Please design the first gear of a small toy drive. It goes on a motor shaft of 0.8 mm, plain and round, and must stay on without glue at 21,000 rpm and at the motor's stall torque of 0.6 mN m.

It drives a wheel of 28 teeth, module 0.3, profile shift -0.4 and 1.0 mm wide, at a centre distance of 5.55 mm. Distances along the shaft count from the gearbox plate's inner face: the wheel lies from 0.2 to 1.2 mm, the shaft ends at 1.3, and another gear turns across the shaft's line from 1.6 mm on. The plate has a 2.6 mm hole round the shaft. One per toy, 100,000 a year.

A centre distance of 5.55 mm at module 0.3 leaves nine teeth. So few would be undercut, so they get a profile shift of +0.4, which matches the wheel's -0.4 and thickens the roots.

The grip decides the material. The bore is 0.75 mm on a 0.8 mm shaft, which stretches the plastic by nearly 7 % at the bore. Nylon 6 takes that with less risk of cracking than a stiffer gear plastic. About 0.7 mm of wall remains under the teeth. At stall a tooth carries only 0.44 N.

The pinion is 1.2 mm long, 0.1 more than the wheel at each side, so small errors in pressing it on don't narrow the mesh. It ends flush with the shaft, 0.3 mm short of the next gear. It is moulded with a pin gate close to the bore, whose stub runs free in the plate's hole.

The model, in build123d:

```python
"""Motor pinion. z = 0 is the end flush with the shaft, 1.3 mm from the plate's inner face; z points toward the plate."""

import math
from build123d import *

SPINDLE_PRESS = 0.05
MODULE, SHIFT, BACKLASH = 0.3, 0.4, 0.06
MOTOR_TEETH = 9
FACE = 1
END_PLAY = 0.2
RING_MOTOR_SHAFT_D = 0.8


def polar(r, angle, origin=(0, 0)):
    return (origin[0] + r * math.cos(math.radians(angle)), origin[1] + r * math.sin(math.radians(angle)))


def tip_radius(teeth, shift):
    return MODULE * (teeth / 2 + 1 + shift - 0.1 * (shift > 0))


def gear_outline(teeth, shift, z):
    """Involute teeth of 20 degrees with round roots, one tooth on +x."""
    pressure, pitch = math.radians(20), MODULE * teeth / 2
    base, root, tip = pitch * math.cos(pressure), pitch - MODULE * (1.05 - shift), tip_radius(teeth, shift)
    involute = lambda a: math.tan(a) - a
    at_base = (MODULE * (math.pi / 2 + 2 * shift * math.tan(pressure)) - BACKLASH / 2) / (2 * pitch) + involute(pressure)
    half = lambda r: math.degrees(at_base - involute(math.acos(min(base / r, 1))))
    radii, step = [root + (tip - root) * k / 5 for k in range(6)], 360 / teeth
    with BuildSketch(Plane.XY.offset(z)) as outline:
        with BuildLine():
            for a in (step * k for k in range(teeth)):
                Spline([polar(r, a - half(r)) for r in radii])
                ThreePointArc(polar(tip, a - half(tip)), polar(tip, a), polar(tip, a + half(tip)))
                Spline([polar(r, a + half(r)) for r in reversed(radii)])
                ThreePointArc(polar(root, a + half(root)), polar(root - MODULE / 5, a + step / 2), polar(root, a + step - half(root)))
        make_face()
    return outline.sketch


with BuildPart() as pinion:
    extrude(gear_outline(MOTOR_TEETH, SHIFT, 0), FACE + END_PLAY)
    Hole((RING_MOTOR_SHAFT_D - SPINDLE_PRESS) / 2)

result = pinion.part
```
